Design the right cheek of the shallow hood behind a wafer-drying tower. Widths are from the tower's middle, depths from its front face, heights from the ground.

- The tower's wall, 222.3 to 235 mm out, ends 700 mm deep. Three tabs on its inner face reach back to 735 mm, with M6 threads 720 deep, 330, 900 and 1,470 up.
- The hood's back and three service covers seat 775.65 mm deep, with shoulders 222 mm out. The covers' M5 x 20 screws pass 4.35 mm of sheet, 228.65 mm out, at heights of 350.8, 1,020.3, 1,141.8, 1,479.3, 1,600.8 and 1,743.6.
- The hood's top, 12.7 mm polypropylene, ends 225.3 mm out, its upper face 1,803.6 up.

Keep 60 mm free above the ground. The next machine may stand 275 mm out, so covers must come off from behind. A 250 N push may come from the side at 1.5 m, and dilute acid drips here. 150 a year.

With a neighbour alongside, the covers' screws must be reached from behind. They therefore go into this part's rear edge, and that sets its thickness: in 12.7 mm sheet an M5 thread has 3.8 mm of plastic on each side. The six threads are 18 mm deep, and the screws use 15.6 of that, three diameters.

It is a strip of polypropylene, proof against the acid, routed 73.65 mm wide and 1,743.6 mm high. It starts 2 mm behind the wall, flush with its outer face, and ends where the covers seat.

Three 6.6 mm holes take the screws into the tabs. A rebate 3 mm deep at the upper end places the hood's top for welding. The outer edges are rounded to 1.5 mm.

The push lands 30 mm above the upper screw and makes 7.5 N m there. Across the hole 67 x 12.7 mm remain, which bear 4.2 MPa.

The part in FreeCAD (millimetres):

```python
"""Right hood side: x is the depth, y the height, and z = 0 its inner face, 222.3 mm out from the tower's middle."""

import math
import FreeCAD as App
import Part
from FreeCAD import Vector

X = Vector(1, 0, 0)
Z = Vector(0, 0, 1)


def polar(radius, angle):
    return radius * math.cos(math.radians(angle)), radius * math.sin(math.radians(angle))


def both_sides(*points):
    return [(side * x, y) for x, y in points for side in (-1, 1)]


WALL = 12.7
THIN = 6.35
PITCH = {3: 0.5, 4: 0.7, 5: 0.8, 6: 1, 8: 1.25, 12: 1.75}
WIDTH, SKIRT, KNEE, BAY, HEAD, TILT = 470, 60, 480, 540, 260, 10
DEPTH, SIDE_BACK = 780, 700
INNER = WIDTH / 2 - WALL
SEAM, EDGE = 1.5, 1.5
DADO = 3
COS, SIN = polar(1, TILT)
UP = Vector(0, SIN, COS)  # along the leaning front
BROW = Vector(0, 0, KNEE) + UP * (2 * BAY)
TOP = BROW.z + HEAD
HOOD_FRONT, HOOD_IN = SIDE_BACK + 2, DEPTH - THIN
HOOD_REBATE = 2  # in the back, for the sides and the top
HOOD_SCREW_Y, HOOD_SCREW_Z = 720, (330, 900, 1470)
COVER_SEAMS, COVER_SCREW_END = (290, 1540), 60  # the third seam parts at the exhaust, so no cover is threaded on a pipe
AXIS_X, AXIS_UP = 13, 262
LOWER = Vector(AXIS_X, 0, KNEE) + UP * AXIS_UP
DRAIN_Y = -182
STACK_HEAD = BAY + DRAIN_Y + 110


def block(xs, ys, zs):
    return Part.makeBox(xs[1] - xs[0], ys[1] - ys[0], zs[1] - zs[0], Vector(xs[0], ys[0], zs[0]))


def drill(part, diameter, points, along, depth):
    return part.cut([Part.makeCylinder(diameter / 2, depth, Vector(*point), along) for point in points])


def tap(part, diameter, points, along, depth):
    """Blind tapped holes, their core drilled three pitches further."""
    pitch = PITCH[diameter]
    part = drill(part, diameter, points, along, depth)
    return drill(part, round(diameter - pitch, 1), points, along, depth + 3 * pitch)


def ease(part):
    """Rounds the edges of the top face."""
    top = part.BoundBox.ZMax
    return part.makeFillet(EDGE, [e for e in part.Edges if abs(e.CenterOfMass.z - top) < 0.01])


def pipe_height(up, y):
    """The height at which a rearward pipe of the drain stack passes depth y."""
    start = LOWER + UP * up
    return start.z - (y - start.y) * SIN / COS


def hood_spans():
    """Bottom and top of the hood's fixed back, and of the three covers above it."""
    seams = (COVER_SEAMS[0], round(pipe_height(STACK_HEAD, DEPTH)) - 3, COVER_SEAMS[1])
    return list(zip([SKIRT] + [z + SEAM / 2 for z in seams], [z - SEAM / 2 for z in seams] + [TOP]))


def cover_screws(*covers):
    return both_sides(*[(INNER + WALL / 2, z) for n in covers for z in (hood_spans()[n][0] + COVER_SCREW_END, hood_spans()[n][1] - COVER_SCREW_END)])


part = block((HOOD_FRONT, HOOD_IN + HOOD_REBATE), (SKIRT, TOP), (0, WALL))
part = ease(part)
part = part.cut(block((HOOD_FRONT, DEPTH), (TOP - WALL, TOP), (0, DADO)))
part = drill(part, 6.6, [(HOOD_SCREW_Y, z, 0) for z in HOOD_SCREW_Z], Z, WALL)
part = tap(part, 5, [(HOOD_IN + HOOD_REBATE, z, WALL / 2) for x, z in cover_screws(1, 2, 3) if x > 0], X * -1, 18)

result = part
Part.show(result)
```
